Inside the robot's base the cable harness must be held still before it turns up into the rotating part. Please design the support for its clip; 300 a year.

Heights are from the base's underside, y from the middle plane. The harness runs front to back at y = 0, z = 89.3, and is clamped 97 mm behind the base axis. The clip is a bought P-clip, 12 mm wide. Its tab rests at z = 78, and its M5 × 8 screw is at y = -16.5, through 2.6 mm of tab and washer.

The nearest wall is the base's side, 6 mm thick, with its inner face at y = -64. It has 3.4 mm holes at z = 44 and 60, both 97 mm behind the base axis, for M3 × 10 button screws from outside. Allow for a 50 N tug on the harness in any direction.

The wall is upright and the clip needs a level seat, so a bent angle joins them: a strip of S235, 18 mm wide and 5 mm thick, laser cut, bent once and zinc plated.

The thickness comes from the threads. The M3 screws reach 4 mm beyond the wall and the M5 about 5.4 mm beyond the washer and tab. In 5 mm of steel both hold directly, without loose nuts to be held inside the base.

The upright leg runs from z = 38 to 78 and takes both wall screws, so the bracket cannot turn. The level leg has its top at z = 78 and runs to y = 10, past the harness's middle, so the clip's band lies over steel.

A 50 N pull up or down at the harness bends the leg at 50 × 64 / (18 × 5² / 6) = 43 MPa, far below yield. The bend has a 5 mm inner radius, one thickness, which S235 takes without cracking.

The model, in OpenSCAD:

```openscad
// Harness bracket.

$fn = 96;
eps = 0.01;

BASE_WALL = 6;
BOX_W = 140;
BRACKET_X = 97;
BRACKET_W = 18;
BRACKET_Z = [38, 78];
BRACKET_T = 5;
BASE_CLIP = [18, 16.5];

CLAMP_SCREWS = [[BRACKET_X, 44], [BRACKET_X, 60]];
CLAMP_SCREW_D = 3;
CLIP_SCREW_D = 5;
BRACKET_Y = [BASE_WALL - BOX_W / 2, 10];

function arc(centre, r, from, to, steps = $fn / 4) =
    [for (i = [0 : steps])
        let (a = from + (to - from) * i / steps)
        centre + r * [cos(a), sin(a)]];

// The bent strip, in (y, z)
module bracket_profile() {
    t = BRACKET_T;
    y0 = BRACKET_Y[0];
    y1 = BRACKET_Y[1];
    z0 = BRACKET_Z[0];
    z1 = BRACKET_Z[1];
    bend = [y0 + 2 * t, z1 - 2 * t];

    polygon(concat(
        [[y0, z0], [y0 + t, z0]],
        arc(bend, t, 180, 90),
        [[y1, z1 - t], [y1, z1]],
        arc(bend, 2 * t, 90, 180)
    ));
}

difference() {
    translate([BRACKET_X - BRACKET_W / 2, 0, 0])
        rotate([90, 0, 90])
            linear_extrude(BRACKET_W)
                bracket_profile();

    // wall screws
    for (p = CLAMP_SCREWS)
        translate([p[0], BRACKET_Y[0] - eps, p[1]])
            rotate([-90, 0, 0])
                cylinder(d = CLAMP_SCREW_D, h = BRACKET_T + 1);

    // clip screw
    translate([BRACKET_X, -BASE_CLIP[1], BRACKET_Z[1] - BRACKET_T - 1])
        cylinder(d = CLIP_SCREW_D, h = BRACKET_T + 2);
}
```
